A bench pump's rear case has to enclose mains parts against a 2.5 mm probe, admit air under the motor and keep drips off the mains inlet; it is wiped with 70% ethanol, and 3,000 are needed a year. With x from the middle, y back from the pump head's seat and z up from the bench, it meets the front shell's 1.4 x 2.5 mm lip on an arc through y/z 36/−30, 48/103 and 88.5/230, and its bosses at x/z ±72/6 and 0/181, the last ending at y 84. Inside lie the chassis floor at z 13, with nuts at x/y ±58/90, feet at ±58/45 and ±71/231 and fifteen slots 44 mm long at 6 mm pitch round y 85, and the rear panel at y 243, with nuts at x/z ±51/115, sockets and a fan within x ±46, z 38 to 114, and 50 N on its plug.

Mains inside calls for a flame-rated plastic, so the cover is injection moulded in ABS V0 with 3 mm walls. Its resistance to repeated ethanol wipes is still to be tested. Floor, sides, top and back are one piece, and the sides lean in 0.7° toward the back so that the core draws out at the front.

At the seam the wall's inner half is cut back 2.8 mm, which lets the outer half lap over the shell's 2.5 mm lip. The rear opening is 112 x 92 mm. Two ears in its upper corners tie the cover to the rear panel and help to hold it against the plug's load.

Above the opening a gabled brow stands about 8 mm out. It falls 14 mm from ridge to eaves and reaches x ±68, so drips leave it beside the opening. The floor slots are 2 mm wide, below the probe's 2.5 mm. A recess in the top opens to the back, and from its front wall a sleeve leads a screwdriver to the upper boss.

The model, in build123d:

```python
"""Cover."""

import functools
import itertools
import math
from build123d import *

LOW = (Align.CENTER, Align.CENTER, Align.MIN)
CUT = Mode.SUBTRACT
DRAFT = 0.7
M3_CLEAR = 3.4
PILOT = 2.4  # for 2.9 thread-forming screws


def pair(x, *rest):
    return [(-x, *rest), (x, *rest)]


def slope(angle):
    return math.tan(math.radians(angle))


def upright(y, z=0):
    """A plane across the pump that faces the front."""
    return Plane((0, y, z), (1, 0, 0), (0, -1, 0))


HALF_WIDTH, WALL, BELLY = 90, 3, 10
EDGE_BLEND, FLANK_HOLLOW = 2.5, 0.025  # the flank's hollow deepens with its height
SEAM = [(36, -30), (48, 103), (88.5, 230)]  # y, z of the arc between shell and cover
LIP_L, LIP_PLAY = 2.5, 0.2
COVER_ROWS = [(20, (75, 187.5), 151, 20, 82.2), (71, (74.5, 185), 149, 24, 81.6), (140, (73.7, 180), 142, 29, 80.7),
              (208, (73, 172), 127, 34, 79.8), (275, (72, 159.5), 100, 39, 79)]
COVER_CROWN = 12.5
BACK = [(245, 0), (263, 85), (246, 200)]  # y, z of the arc of the back
TROUGH_Y, TROUGH_HALF, TROUGH_Z = (137, 270), (48, 51), (162, 157.5)  # recess in the top: front, rear
LUGS = pair(72, 6)
LUG_D = 10
LUG_Y = (25, 48)
TOP_SCREW_Z, TOP_BOSS_Y = 181, 84
SCREW_SEAT = 3
FEET = pair(58, 45) + pair(71, 231)
VENTS, VENT_L, VENT_W = [(x, 85) for x in range(-42, 43, 6)], 44, 2  # air inlet under the motor
FLOOR_Z = BELLY + WALL
REAR_Y = 243
WELL_W, WELL_H, WELL_Z = 112, 92, 74  # the cover's opening to the rear panel
BROW_HALF, BROW_Y, BROW_Z, BROW_T = 68, 270, (124, 138), 1.8  # a gable over that opening: its eaves and ridge
REAR_SCREWS, FLOOR_SCREWS = pair(51, 115), pair(58, 90)  # cover to steelwork: x and z, x and y


def outline(corners):
    """A face from corners (x, y) or (x, y, radius)."""
    face = Face(Wire.make_polygon([c[:2] for c in corners]))
    for x, y, r in (c for c in corners if len(c) > 2):
        face = face.fillet_2d(r, [face.vertices().sort_by_distance((x, y))[0]])
    return face if face.normal_at().Z > 0 else -face


def circles(places, d):
    return [Face(Wire.make_circle(d / 2)).moved(Location(place)) for place in places]


def skin(ribs, wall, steps):
    """A smooth body through ribs, less a wall. A rib is the right half of a control polygon: bulges and corners in turn."""
    run = [0, *itertools.accumulate((b[1] - a[1]).length for a, b in zip(ribs, ribs[1:]))]
    rails = [Edge.make_spline(list(points), parameters=run).geom_adaptor() for points in zip(*ribs)]
    ribs = [[Vector(rail.Value(run[-1] * k / steps)) for rail in rails] for k in range(steps + 1)]
    rings = [rib + [Vector(-x, y, z) for x, y, z in rib[-2:0:-1]] for rib in ribs]
    wires = []
    for k, ring in enumerate(rings):
        before, after, points = rings[max(k - 1, 0)], rings[min(k + 1, len(rings) - 1)], []
        for i, p in enumerate(ring):
            way = sum((step.normalized() for step in (p - before[i], after[i] - p) if step.length), Vector())
            a, b = ((side).cross(way).normalized() for side in (p - ring[i - 1], ring[i + 1 - len(ring)] - p))
            q = p - (a + b) * (wall / (1 + a.dot(b)))
            points.append(q if 0 < k < len(rings) - 1 else Vector(q.X, p.Y, q.Z))
        edges = []
        for i in range(0, len(points), 2):
            last, bulge, corner, following = (points[(i + j) % len(points)] for j in (-1, 0, 1, 2))
            start, end, leave = (c + (to - c).normalized() * EDGE_BLEND for c, to in ((last, bulge), (corner, bulge), (corner, following)))
            edges += [Edge.make_bezier(start, bulge, end), Edge.make_bezier(end, corner, leave)]
        wires.append(Wire(edges))
    return Solid.make_loft(wires)


def on_side(y, z, lean):
    """The case is widest along the seam and leans in from there."""
    return Vector(HALF_WIDTH - slope(lean) * (y - 32 - z / 6), y, z)


def half_rib(crown, shoulder, crease, *lower):
    rib = [Vector(0, shoulder.Y, shoulder.Z) + crown * 2, shoulder, (shoulder + crease) / 2 - (FLANK_HOLLOW * shoulder.Z, 0, 0), crease]
    for corner in lower:
        rib += [(rib[-1] + corner) / 2, corner]
    return [*rib, Vector(0, rib[-1].Y, rib[-1].Z)]


@functools.cache
def cover_body(wall=0):
    return skin([half_rib(Vector(0, 0, COVER_CROWN), Vector(x, y, z), on_side(y, crease, DRAFT), on_side(y, chine, DRAFT), Vector(keel, y, BELLY))
                 for y, (x, z), crease, chine, keel in COVER_ROWS], wall, 10)


def ahead_of(arc, shift=0):
    """All that lies in front of an arc in the side view."""
    ends = [Vector(-120, y + shift, z) for y, z in arc]
    rest = Wire.make_polygon([ends[2], (-120, -40, ends[2].Z), (-120, -40, ends[0].Z), ends[0]], close=False)
    return Solid.extrude(Face(Wire([Edge.make_three_point_arc(*ends), *rest.edges()])), (240, 0, 0))


def lugs(start, end):
    """Screw lugs under the case, drafted from start to end."""
    with BuildPart() as part:
        with BuildSketch(upright(start)):
            with Locations(*[(x, z - LUG_D / 2) for x, z in LUGS]):
                top = BELLY + 0.8 - LUGS[0][1] + LUG_D / 2
                add(outline([(-LUG_D / 2, 0, 4.7), (LUG_D / 2, 0, 4.7), (LUG_D / 2, top), (-LUG_D / 2, top)]))
        extrude(amount=start - end, taper=DRAFT)
    return part.part


def trough(wall=0):
    """The recess in the top, open to the back."""
    with BuildPart() as hollow:
        for y, half, z in zip((TROUGH_Y[0] - wall, TROUGH_Y[1]), TROUGH_HALF, TROUGH_Z):
            with BuildSketch(upright(y)):
                x, floor = half + 0.8 * wall, z - wall
                add(outline([(-x, floor, 6 + wall), (x, floor, 6 + wall), (x + 7, floor + 45), (-x - 7, floor + 45)]))
        loft()
    return hollow.part


def well(wall=0):
    with BuildPart() as hollow:
        for y, grow in ((REAR_Y if wall else REAR_Y - 1, wall), (REAR_Y + 30, wall + 1.5)):
            with BuildSketch(upright(y, WELL_Z)):
                RectangleRounded(WELL_W + 2 * grow, WELL_H + 2 * grow, 4 + grow)
        loft()
    return hollow.part


def floor_openings():
    with BuildSketch() as openings:
        add(circles(FEET + FLOOR_SCREWS, M3_CLEAR))
        with Locations(*VENTS):
            SlotOverall(VENT_L, VENT_W, rotation=90)
    return openings.sketch


with BuildPart() as room:
    add(cover_body(WALL) & ahead_of(BACK, -WALL))
    add([trough(WALL), well(WALL)], mode=CUT)
    with BuildSketch(upright(TROUGH_Y[0], TOP_SCREW_Z)):  # sleeve of the top screw
        Circle(6.3)
    extrude(amount=TROUGH_Y[0] - TOP_BOSS_Y, taper=1.3, mode=CUT)
rebate = cover_body((WALL - LIP_PLAY) / 2) & ahead_of(SEAM, LIP_L + 0.3)
hollows = [trough(), well(), ahead_of(SEAM)]
with BuildPart() as cover:
    add(cover_body() & ahead_of(BACK))
    add(hollows[0], mode=CUT)
    fillet([e for e in cover.edges(Select.LAST) if e.center().Z > 178], 2)
    fillet(cover.faces().sort_by(Axis.Y)[-1].edges(), 1.5)
    add(lugs(35, LUG_Y[1]))
    with BuildSketch(upright(BROW_Y)):  # leads what runs off the top past the inlet and the fan
        gable = [(-BROW_HALF, BROW_Z[0]), (0, BROW_Z[1]), (BROW_HALF, BROW_Z[0])]
        add(outline(gable + [(x, z + BROW_T) for x, z in gable[::-1]]))
    extrude(amount=11, taper=-2 * DRAFT)
    for hollow in (room.part, *hollows[1:], rebate):
        add(hollow, mode=CUT)
    with BuildSketch(upright(TROUGH_Y[0] + 1, TOP_SCREW_Z)):
        Circle(4.3)
    extrude(amount=TROUGH_Y[0] + 1 - TOP_BOSS_Y - SCREW_SEAT, taper=1.3, mode=CUT)
    with Locations(upright(TOP_BOSS_Y, TOP_SCREW_Z)):
        Cylinder(1.6, 3 * SCREW_SEAT, mode=CUT)
    with Locations(upright(LUG_Y[1])), Locations(*LUGS):
        Cylinder(PILOT / 2, 14, align=LOW, mode=CUT)
    extrude(floor_openings(), FLOOR_Z + 1, mode=CUT)
    with BuildSketch(upright(REAR_Y)):  # ears that hold the rear panel against the mains plug
        with Locations(*REAR_SCREWS):
            RectangleRounded(13, 13, 4)
            Circle(M3_CLEAR / 2 + 0.2, mode=CUT)
    extrude(amount=-WALL)

result = cover.part
```
